Water must be kept out of a flat electronics case that hangs outdoors for years and is never opened. This part seals the joint between its tray and its cover.

- The tray has a groove 2.5 mm wide and 1.5 mm deep. Its centre line is a rectangle of 314 x 201 mm with corners of radius 6.5 mm.
- At four places the groove runs on, with the same section, across rubber grommets.
- A flat cover of 2 mm aluminium closes down onto the rim, metal to metal. Its screws stand outside the groove, up to 95 mm apart.
- Protection is IP67. Air ranges from -40 to 65 °C, and the case runs about 25 K warmer.
- The part is laid in by hand just before the cover goes on.
- We need 200,000 a year.

The cover stops on the rim, so at the screws the groove's depth and the cord decide how hard the seal is pressed. A round cord of 2 mm stands 0.5 mm proud of the 1.5 mm groove and is squeezed by 0.5 / 2 = 25%.

Between the screws the cover bows up a little. A cord of 50 Shore A pushes with about 0.8 N/mm. Taken as a strip 30 mm wide and 2 mm thick, held at two screws 95 mm apart, the cover rises by 0.8 x 95⁴ / (384 x 70,000 x 20) = 0.12 mm. That leaves 0.38 / 2 = 19%, which still seals; a harder silicone would lift the cover further, so 50 Shore A is the limit. Across the four grommets the groove's floor is rubber and yields too, so the IP67 dip has to prove those places.

Rubber changes shape but hardly its volume, so the groove must not be full. The cord's 3.14 mm² fill 84% of the 3.75 mm², which leaves room for it to swell in the heat.

Silicone stays elastic at -40 °C and bears the roughly 90 °C of a hot case. The ring is moulded in one closed piece, about 1.02 m long, already with its 6.5 mm corners. It has no glued splice that could leak, and it drops into the groove without being stretched. The mould parts at the cord's sides, so that any flash stays away from the two bands, above and below, that do the sealing.

CAD program (CadQuery, mm):

```python
"""Rim seal, as moulded. The tray's rim lies at y = 0, with the cover toward +y; z = 0 is the case's lower edge.
LENGTH, HEIGHT and CORNER are the case's outline, and the seal's centre line runs SEAL_INSET inside it."""

import cadquery as cq

LENGTH = 331
HEIGHT = 218
CORNER = 15
MID = HEIGHT / 2
SEAL_INSET = 8.5
SEAL_CORD = 2
GROOVE_DEPTH = 1.5

depth = GROOVE_DEPTH - SEAL_CORD / 2
length = LENGTH - 2 * SEAL_INSET
height = HEIGHT - 2 * SEAL_INSET
corner = CORNER - SEAL_INSET
straight_x = length - 2 * corner
straight_z = height - 2 * corner

path = (
    cq.Workplane("XZ", origin=(0, -depth, MID))
    .moveTo(-straight_x / 2, -height / 2)
    .hLine(straight_x)
    .tangentArcPoint((corner, corner))
    .vLine(straight_z)
    .tangentArcPoint((-corner, corner))
    .hLine(-straight_x)
    .tangentArcPoint((-corner, -corner))
    .vLine(-straight_z)
    .tangentArcPoint((corner, -corner))
    .close()
)

seal = (
    cq.Workplane("YZ", origin=(-straight_x / 2, -depth, MID - height / 2))
    .circle(SEAL_CORD / 2)
    .sweep(path)
)

result = seal
```
